Two glue components come down out of a pump head, 31 mm apart, and have to enter a throw-away static mixer side by side without touching each other first. Datum: the middle of the pump head's flat underside, 60 x 29 mm.

- Glue ways: 2.5 mm holes at x ±15.5.
- M3 threads in the head at x ±21, y ±6.5. Two more, at (−9.5, −7) and (9.5, 7), hold the mixer's lock plate, whose screws pass through this part.
- Mixer: slips over a round nose of 11 mm, 5 mm long. It has two spigots of 3.6 mm, 4.8 mm apart and 3.3 mm long.
- All passages must be open to a cleaning wire if glue cures in them.
- Mixers are changed daily; ketones are used for cleaning. 200 a year.

Each component needs a path down, inward and down again. Drilled holes make it: a 2.5 mm hole from the top, a 2.5 mm cross hole from each end and a 2 mm outlet up through the nose. The two cross holes stop almost 4 mm short of each other, so A and B stay apart. Their outer ends are tapped M3 and closed with set screws, which come out for cleaning. The screws go in with fresh thread sealant each time, as the bare thread would leak.

The body is a plate of 50 x 22 x 7 mm, milled together with its nose from one piece of 303 stainless. Anodised aluminium would wear on the nose with a new mixer every day.

The outlets widen to 3.6 mm for 3.5 mm to take the mixer's spigots. That leaves 1.2 mm of metal between them and about 1.3 mm outside, the thinnest walls in the part. On top, each way has a seat 0.8 mm deep for an O-ring of 1 mm cord. Six plain holes pass the M3 screws.

CAD program (build123d, mm):

```python
"""Manifold. z = 0 is the plate's underside; the pump head's underside, the datum, is at z = 7. The nose points down."""

import math
from build123d import *

UP = (0, 0, 1)
DOWN = (0, 0, -1)
RIGHT = (1, 0, 0)
BACK = (0, 1, 0)
SIDES = (-1, 1)
PLAY = 0.04  # running and slip fits; comes off the shaft
LEAD_IN = 0.4
G18 = 9.728  # G1/8, ISO 228
PITCH = {2.5: 0.45, 3: 0.5, 4: 0.7, 5: 0.8, 6: 1, 8: 1.25, G18: 0.907, 12: 1}
CLEAR = {2.5: 2.9, 3: 3.4, 4: 4.5, 5: 5.5, 6: 6.6, 8: 9}
PUMP_X = 15.5
MANIFOLD, MANIFOLD_SCREWS = (50, 22, 7), [(a * 21, b * 6.5) for a in SIDES for b in SIDES]
NOSE_D, NOSE_L, OUTLET_X, OUTLET_D, GLUE_WAY, CROSS_Z = 11, 5, 2.4, 2, 2.5, 3
OUTLET_SOCKET = (3.6, 3.5)  # one for each of the mixer's two spigots
WAY_RING_SEAT = (5.2, 0.8)
LOCK_SCREWS = [(-9.5, -7), (9.5, 7)]


def on(point, way=UP, x=None):
    """The place at a point whose z looks along way."""
    return Location(Plane(point, x_dir=x or (BACK if abs(way[0]) > 0.9 else RIGHT), z_dir=way))


def half_section(*corners):
    """The face that is revolved about z, through (diameter, z) or (diameter, z, chamfer)."""
    spots, points = [Vector(c[0] / 2, 0, c[1]) for c in corners], []
    for k, (corner, spot) in enumerate(zip(corners, spots)):
        near = (spots[k - 1], spots[(k + 1) % len(spots)])
        points += [spot + (n - spot).normalized() * corner[2] for n in near] if len(corner) > 2 else [spot]
    return Face(Wire.make_polygon(points))


HOLES = []


def core_of(m):
    return round((m - PITCH[m]) * 20) / 20


def hole(kind, points, way, section, **sizes):
    HOLES.append(dict(kind=kind, points=list(points), way=way, **sizes))
    tool = Solid.revolve(half_section((0, 0), *section), 360, Axis.Z)
    add([on(p, way) * tool for p in points], mode=Mode.SUBTRACT)


def point_of(d, depth):
    """The end that a 140 degree drill leaves."""
    return [(d, -depth), (0, -depth - d / 2 * math.tan(math.radians(20)))]


def drill(points, way, d, depth, blind=False):
    hole("drill", points, way, [(d, 0), *(point_of(d, depth) if blind else [(d, -depth), (0, -depth)])], d=d, depth=depth, blind=blind)


def tap(points, way, m, depth, core=None, blind=True):
    """A thread of that depth, in a core hole that goes on to core."""
    core = core or depth + 2 * PITCH[m] * blind
    below = [(core_of(m), -depth), *point_of(core_of(m), core)] if blind else [(0, -depth)]
    hole("tap", points, way, [(m, 0), (m, -depth), *below], d=m, depth=depth, core=core, blind=blind)


def recess(points, way, d, depth):
    hole("recess", points, way, [(d, 0), (d, -depth), (0, -depth)], d=d, depth=depth)


def dowel_hole(points, way, d, depth):
    """Reamed to depth, in a hole drilled a little deeper."""
    hole("dowel", points, way, [(d, 0), (d, -depth), (d - 0.2, -depth), *point_of(d - 0.2, depth + 1)], d=d, depth=depth, blind=True)


PUMPS = [s * PUMP_X for s in SIDES]

(width, depth, top), nose = MANIFOLD, NOSE_D - PLAY
with BuildPart() as part:
    with BuildSketch():
        RectangleRounded(width, depth, 4)
    extrude(amount=top)
    revolve(half_section((0, -NOSE_L), (nose, -NOSE_L, LEAD_IN), (nose, 0), (0, 0)), Axis.Z)
    drill([(x, 0, top) for x in PUMPS], UP, GLUE_WAY, top - CROSS_Z, blind=True)
    recess([(x, 0, top) for x in PUMPS], UP, *WAY_RING_SEAT)
    for s in SIDES:  # A and B stay apart; the plugs come out for cleaning
        tap([(s * width / 2, 0, CROSS_Z)], (s, 0, 0), 3, 7, width / 2 - OUTLET_X)
    drill([(s * OUTLET_X, 0, -NOSE_L) for s in SIDES], DOWN, OUTLET_D, NOSE_L + CROSS_Z, blind=True)
    dowel_hole([(s * OUTLET_X, 0, -NOSE_L) for s in SIDES], DOWN, *OUTLET_SOCKET)
    drill([(*p, 0) for p in MANIFOLD_SCREWS + LOCK_SCREWS], DOWN, CLEAR[3], top)

result = part.part
```
